- Joins the tops of the two uprights of a forklift's moving inner mast, and rests on the crosshead that the lift cylinder pushes up.
- Datum: cylinder axis, and the uprights' top ends.
- Uprights: 532 mm over their backs, each 40 mm wide, reaching from 61 mm behind the axis to 42 mm in front.
- Crosshead: its flat top is level with the uprights' ends, 45 mm wide and 90 mm deep about the axis, with M12 threads 24 mm deep at 25 mm before and behind it.
- Load: the uprights with their rollers hang from it, about 0.6 kN. The payload's chains pull on the crosshead, not on this part.
- Room: 540 mm between the fixed outer uprights, and 28 mm above the datum, where the truck's height limit lies.
- Must come off the crosshead with hand tools.
- 200 a year.

With only 0.6 kN hanging on it, strength doesn't size this plate; the screws do. Two M12 cap screws hold it to the crosshead, and their 12 mm heads must not stand up into the 28 mm of headroom. I sink them 12.5 mm deep, and a 20 mm plate then keeps 7.5 mm under each head.

It is S355, laser-cut to 532 mm long, the same as over the uprights' backs. That leaves 4 mm to the outer mast on each side. The ends are welded onto the uprights, which holds them parallel.

The crosshead reaches 3 mm further forward than the uprights. So the plate's front edge runs 8 mm past them and covers the crosshead fully. Clearance holes of 13.5 mm let the crosshead settle before the screws are tightened. The corners are rounded by 3 mm. The program draws the other edges sharp; they are broken by 0.4 mm after cutting, because a fitter's hands meet them.

CAD program (CadQuery, mm):

```python
"""Stage top. Its underside lies on z = 0, y points forward, and the cylinder's axis is at y = -17."""

import cadquery as cq

SIDES = (1, -1)
CLEAR = {3: 3.4, 4: 4.5, 5: 5.5, 6: 6.6, 8: 9, 10: 11, 12: 13.5, 16: 17.5, 20: 22}
RAIL_D = 103.2
MAST_BACK = -84
MAST_Y = MAST_BACK + RAIL_D / 2
STAGE_X = 266
STAGE_Y = MAST_Y + 6
STAGE_TOP_T = 20
LIFT_Y = -17
HEAD_SCREW = 25
HEAD_SINK = (20, 12.5)

plate = (
    cq.Workplane("XY")
    .center(0, STAGE_Y + 8 / 2)
    .rect(2 * STAGE_X, RAIL_D + 8)
    .extrude(STAGE_TOP_T)
    .edges("|Z")
    .fillet(3)
    .faces(">Z")
    .workplane(origin=(0, LIFT_Y, STAGE_TOP_T))
    .pushPoints([(0, s * HEAD_SCREW) for s in SIDES])
    .cboreHole(CLEAR[12], *HEAD_SINK)
)

result = plate
```
